The tail of a small model helicopter bolts to the back of its frame through this part. Datum: the middle of its lower edge, on the rear face; x forward, z up.

- Tail: a flat front, 41 mm wide and 38.4 mm high, with four 1.7 mm tapping screws driven from the front at y = ±16, z = 6.4 and 28.4.
- Frame: posts with outer faces at y = ±20, inside side plates whose inner faces are at ±21. M1.6 threads at x = 17.5: left at z = 2.7, 12.2 and 34.4; right at 2.7 and 34.4.
- A 24.4 mm motor stands upright at x = 17, y = 0.
- A servo arm swings beyond x = 24.7.
- A 3 N knock at the tail's end, 260 mm behind, in any direction.
- Visible; 20,000 a year.

The 1 mm gap between posts and side plates suits a bent sheet, so this is a U in 1 mm aluminium 5052-H32, which bends without cracking at a 1 mm inside radius. Flanges 20.2 mm deep slip into the gaps, and the screws that hold the side plates clamp them too.

The knock gives 3 x 260 = 780 N mm. Over the 22 mm between upper and lower tail screws that is 35 N, or 18 N each. The screws sit 4 mm from the flanges, so the sheet between bends little: about 40 MPa over a 10 mm strip.

The middle carries nothing, so a window 25 x 26 mm with 3 mm corners takes out 1.7 g. About 2.5 mm of metal stays between it and the screw holes.

At this volume a die blanks and pierces the flat sheet in one stroke. Two bends and paint finish it.

The model, in build123d:

```python
"""Rear plate."""

from build123d import *

SIDES = (1, -1)  # left, right
m16_clear = 1.8
tapping_clear = 1.9
plate_t = 1
plate_y = 22
plate_top = 75
bend_r = 1
rear_screw_x, rear_screws_z = -23.5, {1: (39.3, 48.8, 71), -1: (39.3, 71)}
rear_x, rear_bottom, rear_front = -41, 36.6, -20.8
rear_window = [(-12.5, 6.5, 3), (12.5, 6.5, 3), (12.5, 32.5, 3), (-12.5, 32.5, 3)]
root_screws = [(s * 16, z) for s in SIDES for z in (65, 43)]


def facing(at, way):
    """A place whose z axis points along way."""
    return Location(Plane(origin=at, z_dir=way))


def rounded(corners):
    """A face through corners (x, y, radius)."""
    face = Face(Wire.make_polygon([c[:2] for c in corners]))
    for x, y, r in corners:
        if r:
            face = face.fillet_2d(r, [face.vertices().sort_by_distance((x, y, 0))[0]])
    return face


half, height = plate_y - plate_t, plate_top - rear_bottom
with BuildPart() as plate:
    for inset, mode in ((0, Mode.ADD), (plate_t, Mode.SUBTRACT)):
        with BuildSketch():
            r, y, x = bend_r + plate_t - inset, half - inset, rear_front - rear_x
            add(rounded([(inset, -y, r), (x, -y, 0), (x, y, 0), (inset, y, r)]))
        extrude(amount=height, mode=mode)
    fillet(plate.edges().filter_by(Axis.Y).group_by(Axis.X)[-1], 1)
    for side in SIDES:
        with Locations([facing((rear_screw_x - rear_x, side * half, z - rear_bottom), (0, side, 0)) for z in rear_screws_z[side]]):
            Hole(m16_clear / 2, 2 * plate_t)
    with Locations([facing((0, y, z - rear_bottom), (-1, 0, 0)) for y, z in root_screws]):
        Hole(tapping_clear / 2, 2 * plate_t)
    extrude(Plane.YZ * rounded(rear_window), amount=plate_t, both=True, mode=Mode.SUBTRACT)

result = plate.part
```
